- The hinge for a peristaltic pump's shoe, which swings down 11.6° so that a tube can be loaded.
- It stands on a 5 mm aluminium plate, over a 4.1 mm hole. The plate's nearest edge is 10 mm from the hinge axis.
- The shoe is aluminium, 12 mm thick, with a 6.00 mm bore in a 12 mm wide boss. Its rear face must run 19 mm in front of the plate. It has to swing freely without wandering along the axis, and come off from the front.
- A clamp lifts the shoe with 33 N, 42.5 mm from the hinge, against a stop 74.5 mm from it. The hinge takes 33 x 32 / 74.5 = 14 N, 25 mm in front of the plate.
- Wiped with 70% ethanol.
- Yearly number: 100.

Three steps on one axis make this a plain turned part. The bearing is 5.95 mm in the shoe's 6.00 mm bore. It begins at 18.9 mm and ends at 31.1 mm, so the shoe has 0.1 mm of play at each face once a screw head closes the front.

That screw is M4 and leaves only (5.95 - 4) / 2 = 0.98 mm of wall around its thread. The thin wall has to stand the tightening, which is why the steel is 17-4PH and not a softer stainless. Bending asks little: at the root of the bearing, 14 x 6.1 / 20.7 = 4 MPa.

Behind the bearing the post widens to 10 mm, which gives the shoe a shoulder 2 mm wide. The foot is 15 mm across and 10 mm high. The load tips it with 14 x 25 = 350 N mm, so the M4 screw from behind must pull with at least 350 / 7.5 = 47 N to stop it tipping.

The model, in FreeCAD:

```python
"""Pivot post."""

import FreeCAD as App
import Part
from FreeCAD import Vector

PLAY = 0.1
TAPPED = 9
SHOE_FOOT = 19
SHOE_T = 12
PIVOT_D = 6
POST_STEPS = [(15, 10), (10, SHOE_FOOT - PLAY), (PIVOT_D - 0.05, SHOE_FOOT + SHOE_T + PLAY)]

steps = [Part.makeCylinder(d / 2, h) for d, h in POST_STEPS]
post = steps[0].multiFuse(steps[1:]).removeSplitter()

top = POST_STEPS[-1][1]
for z in (0, top - TAPPED):
    post = post.cut(Part.makeCylinder(2, TAPPED, Vector(0, 0, z)))

result = post
Part.show(result)
```
